Each leg of a back-assist suit is a thin tube with an air-powered muscle inside. This part closes the tube's top and holds the muscle up.

Measure from the tube's axis, which lies 24.5 mm from the outside of the seam's face, and from its top end. Seen from above with the seam toward you, x runs to the right and y away from you. The tube is eight-sided, 71.3 x 55 mm outside with a 1.5 mm wall. It is folded from a front and a rear shell; opposite the seam the front one laps over the rear one and stands 1.5 mm further out. It has two 4.5 mm holes 6 mm below the end, 7 mm to either side of the seam.

The muscle ends in a round head, 32 mm across and 10 mm high, with its underside 12 mm below the tube's end. A 6 mm thick yoke under the head is drawn up by two M5 x 35 screws, 50 mm apart along x, that come from below and are unthreaded for up to 13 mm under their heads. A 6 mm air tube rises from the head through an 8 mm collar. On top lies a 1.5 mm cover, with 3.4 mm holes at (24, 12) and (-24, -12) mm. The yoke screws pass through it too, and their ends stand 13 mm above it.

The muscle pulls down with up to 2,500 N. Field use. 600 a year, for left and right legs.

All 2,500 N should go into the end of the tube and not through small screws. So the cap has a 2.5 mm flange with the tube's full outline, all but the lap. It bears on about 300 mm² of sheet edge, at 8 MPa.

Below it a 12 mm plug fits the tube with 0.1 mm of play and steadies the thin walls. Two M4 threads in its side only keep it in place.

The muscle's head sits in a 32.2 mm bore, 10 mm deep from below. The yoke screws take 1,250 N each. Their M5 threads are in the upper 7 mm; the lower 7.5 mm is drilled 5.5 mm, for the plain part of the screw. A 9 mm hole lets the air tube and its collar through, and two M3 threads take the cover.

It is milled from 6061-T6: the plug's side and the seat from below, then the top. Without the lap, which the flange leaves free, the tube's outline is symmetrical about its seam, so one cap serves both legs.

CAD program (FreeCAD, mm):

```python
"""Leg cap. z = 0 is the end of the leg."""

import FreeCAD as App
import Part
from FreeCAD import Vector
from math import cos, radians, sin, tan

sheet = 1.5
sheet_radius = 1.5
frame_depth = 60
lead_in = 0.4
clear = {3: 3.4, 4: 4.5, 5: 5.5, 6: 6.6}
seam_face = 30
side_face = 26
leg_bends = (37.5, 60, 45, 37.5)
axis_to_seam = 24.5
leg_top = -22
end_screw_in = 6
seam_screw_x = 7
plug_play = 0.1
plug_length = 12
cap_flange = 2.5
cover_screw_at = (24, 12)
cap_hole = 9
stud_span = 50
stud_clearance = 7.5  # under the thread, for the plain part of the yoke screw
plug_head = (32, 10)


def polar(r, angle):
    return Vector(r * cos(radians(angle)), r * sin(radians(angle)), 0)


def rounded(points, r):
    """A face from corner points, each rounded with radius r."""
    marks = []
    for k, p in enumerate(points):
        a, b = (points[k - 1] - p).normalize(), (points[(k + 1) % len(points)] - p).normalize()
        half = a.getAngle(b) / 2
        marks.append((p + a * (r / tan(half)), p + (a + b).normalize() * (r / sin(half) - r), p + b * (r / tan(half))))
    edges = []
    for here, there in zip(marks, marks[1:] + marks[:1]):
        edges.append(Part.Arc(*here).toShape())
        edges.append(Part.LineSegment(here[-1], there[0]).toShape())
    return Part.Face(Part.Wire(edges))


def both_sides(half):
    """Corners given for x > 0, and their mirror image."""
    return [*half, *(Vector(-c.x, c.y, c.z) for c in reversed(half))]


headings = [sum(leg_bends[:k]) for k in range(5)]
seam_turn = leg_bends[0]
corner_face = (frame_depth - seam_face * sin(radians(seam_turn)) - side_face * sin(radians(2 * seam_turn))) / sin(radians(leg_bends[2]))
leg_corners = [Vector(0, -axis_to_seam, 0)]
for size, heading in zip((seam_face / 2, side_face, corner_face, side_face), headings):
    leg_corners.append(leg_corners[-1] + polar(size, heading))
top_screw = leg_top + end_screw_in


def leg_outline(inset=0):
    """The corners of half the leg's section, inset from its outside."""
    inward = [polar(1, h + 90) for h in headings]
    moves = [(a + b) * (1 / (1 + a.dot(b))) for a, b in zip(inward, inward[1:])]
    return [c + m * inset for c, m in zip(leg_corners[1:], moves)]


def leg_section(inset=0):
    radius = sheet_radius + sheet - min(inset, sheet)
    return rounded(both_sides(leg_outline(inset)), radius)


cover_screws = [(s * cover_screw_at[0], s * cover_screw_at[1]) for s in (1, -1)]

bottom = Vector(0, 0, -plug_length)
through = plug_length + cap_flange + 2
below = -plug_length - 1

flange = leg_section().extrude(Vector(0, 0, cap_flange))
plug = leg_section(sheet + plug_play).translated(bottom).extrude(Vector(0, 0, plug_length))
plug = plug.makeChamfer(0.5, [e for e in plug.Edges if abs(e.CenterOfMass.z + plug_length) < 1e-4])
cap = flange.fuse(plug).removeSplitter()

# the screw's hole, and the bore for the plug's head with its lead-in
head_radius = (plug_head[0] + 0.2) / 2
cuts = [
    Part.makeCylinder(cap_hole / 2, through, Vector(0, 0, below)),
    Part.makeCylinder(head_radius, plug_head[1], bottom),
    Part.makeCone(head_radius + lead_in, head_radius, lead_in, bottom),
]
for s in (1, -1):
    x = s * stud_span / 2
    cuts.append(Part.makeCylinder(5 / 2, through, Vector(x, 0, below)))
    cuts.append(Part.makeCylinder(clear[5] / 2, stud_clearance, Vector(x, 0, -plug_length)))
    # top screws, through the seam's face
    cuts.append(Part.makeCylinder(4 / 2, 14, Vector(s * seam_screw_x, -axis_to_seam, leg_top - top_screw), Vector(0, 1, 0)))
for x, y in cover_screws:
    cuts.append(Part.makeCylinder(3 / 2, through, Vector(x, y, below)))

for tool in cuts:
    cap = cap.cut(tool)

result = cap.removeSplitter()
Part.show(result)
```
